In a camera head, a yoke of 44.45 x 95.25 mm aluminium tube holds a tilting cradle between two arms. This is the end of the undriven arm: it carries the bearings and stops the tilt.

Datum: the tilt axis and the arm's inner face, depths outward. The arm's tube ends 75 mm from the axis. Two 6805 bearings (25 x 37 x 7) lie from 25 to 39 deep and float 0.5 mm each way. The axle's 76 mm flange reaches 7 deep. An 8 mm hardened pin on it, at radius 32, reaches 15 deep; with the camera level it stands 165° from the arm's direction, measured through down. It must swing 120° one way, to 45°, and 60° the other, to 225°, then stop against 98 N m. A 72 mm cap closes the outside with four M4 screws on a 56 circle. An M8 lock plunger sits 56 toward the arm, 25 up. Rain; 4 a year.

The eye continues the arm, so it takes the tube's section: 44.45 mm thick, with a round end of 47.6 mm radius and a flat tail to weld on. It is milled from 6061 plate. Its bearing seat is bored only in the welded yoke, in line with the opposite one; bored earlier, it would move with the welds.

From outside, a 37.02 mm seat goes 19.95 mm deep, which gives the bearings their float. Behind it a 34 mm hole leaves a shoulder. From inside, a 79 mm recess 9 mm deep swallows the axle's flange with 2 mm to spare.

The stop needs no extra piece. The pin runs in a curved groove in the recess's floor, 9 mm wide and 7 deep, that stops it about 2° past each end of the range. At 98 N m the pin pushes with 98 / 0.032 = 3.1 kN. Over 6 x 8 mm that is 64 MPa, which the aluminium bears.

CAD program (build123d, mm):

```python
"""Idler eye."""

import math
from types import SimpleNamespace
from build123d import *

X, Y, Z = Vector(1, 0, 0), Vector(0, 1, 0), Vector(0, 0, 1)
BELOW = (Align.CENTER, Align.CENTER, Align.MAX)


def sin(a):
    return math.sin(math.radians(a))


def cos(a):
    return math.cos(math.radians(a))


def at(x, y, z, way=Z, across=None):
    """A place whose own Z points along way."""
    way = Vector(way).normalized()
    across = Vector(across or (Y if abs(way.X) > 0.9 else X))
    return Plane((x, y, z), across - way * across.dot(way), way).location


def circle_of(radius, count, z=0, start=0, way=Z):
    return [at(radius * cos(a), radius * sin(a), z, way) for a in (start + 360 * k / count for k in range(count))]


def lifted(spots, by):
    return [s * Pos(0, 0, by) for s in spots]


PITCH = {3: 0.5, 4: 0.7, 5: 0.8, 6: 1, 8: 1.25, 10: 1.5, 12: 1.75, 16: 2}
CORE = {3: 2.5, 4: 3.3, 5: 4.2, 6: 5, 8: 6.8, 10: 8.5, 12: 10.2, 16: 14}
LEAD = 0.5  # lead-in on seats and spigots
HEAD_TILT_RANGE = (-120, 60)
SMALL = SimpleNamespace(od=115, flange=9, body=90, depth=27.5, out=21, out_d=76, bore=29, shaft=35, face=-33.5, face_d=42, recess=118, stator=-42, end=-66,  # the reducer in the driven arm; only out_d counts here, which the axle's flange shares
                        screw=4, thread=6, bolts=circle_of(51, 12), out_bolts=circle_of(28.5, 12), in_bolts=circle_of(17.75, 6, way=-Z))
OUT_PILOT = 2.5
YOKE_H = 95.25
YOKE_T = 44.45
YOKE_IN = 225
EYE_TAIL = 75
AXLE_FLANGE = 12.5
IDLER_FLOAT = 0.5
UPRIGHT_X = 185
UPRIGHT_T = 25
SLIDE_T = 12
OUTPUT_X = UPRIGHT_X + UPRIGHT_T + SLIDE_T - OUT_PILOT
TILT_STOP_R, TILT_STOP_AT, TILT_STOP_D, TILT_LOCK_AT = 32, 15, 8, (56, 25)  # a hardened dowel of the idler axle runs in a groove of its eye
IDLER_OD = 37
IDLER_X = 250
IDLER_BOLTS = circle_of(28, 4, start=45)


def belt(*circles, plane=Plane.XY):
    """The outline that a belt takes, anticlockwise round circles (x, y, radius)."""
    runs = []
    for (x, y, r), (u, v, s) in zip(circles, circles[1:] + circles[:1]):
        a = math.degrees(math.atan2(v - y, u - x) - math.acos((r - s) / math.hypot(u - x, v - y)))
        runs.append((Vector(x + r * cos(a), y + r * sin(a)), Vector(u + s * cos(a), v + s * sin(a))))
    with BuildSketch(plane) as sketch:
        with BuildLine():
            for (start, end), (onward, _) in zip(runs, runs[1:] + runs[:1]):
                Line(start, end)
                if (onward - end).length > 1e-6:
                    TangentArc(end, onward, tangent=end - start)
        make_face()
    return sketch.sketch


def drill(spots, d, depth):
    with Locations(*spots):
        Cylinder(d / 2, depth, align=BELOW, mode=Mode.SUBTRACT)


def tap_blind(spots, size, depth):
    drill(spots, size, depth)
    drill(spots, CORE[size], depth + 3 * PITCH[size])


def seat(spot, d, depth):
    """A bore with its lead-in."""
    drill([spot], d, depth)
    with Locations(spot):
        Cone(d / 2, d / 2 + LEAD, LEAD, align=BELOW, mode=Mode.SUBTRACT)


def yoke_eye(radius):
    """Drawn about the tilt axis, from the yoke's inner face, with X toward its arm, Y down and Z outward."""
    extrude(belt((0, 0, radius), (EYE_TAIL, -YOKE_H / 2, 0), (EYE_TAIL, YOKE_H / 2, 0)), YOKE_T)


recess, (low, high) = OUTPUT_X + AXLE_FLANGE + 2 - YOKE_IN, HEAD_TILT_RANGE
with BuildPart() as eye:
    yoke_eye(YOKE_H / 2)
    drill([at(0, 0, 0, -Z)], SMALL.out_d + 3, recess)
    with BuildSketch(Plane.XY.offset(recess)):
        SlotArc(CenterArc((0, 0), TILT_STOP_R, 180 - TILT_STOP_AT + low - 1, high - low + 2, mode=Mode.PRIVATE), TILT_STOP_D + 1)
    extrude(amount=7, mode=Mode.SUBTRACT)
    Hole(IDLER_OD / 2 - 1.5)
    seat(at(0, 0, YOKE_T), IDLER_OD + 0.02, YOKE_IN + YOKE_T - IDLER_X + IDLER_FLOAT)
    tap_blind(lifted(IDLER_BOLTS, YOKE_T), 4, 11)
    lock = [at(TILT_LOCK_AT[0], -TILT_LOCK_AT[1], YOKE_T)]
    drill(lock, CORE[8], YOKE_T)
    drill(lock, 8, 14)

result = eye.part
```
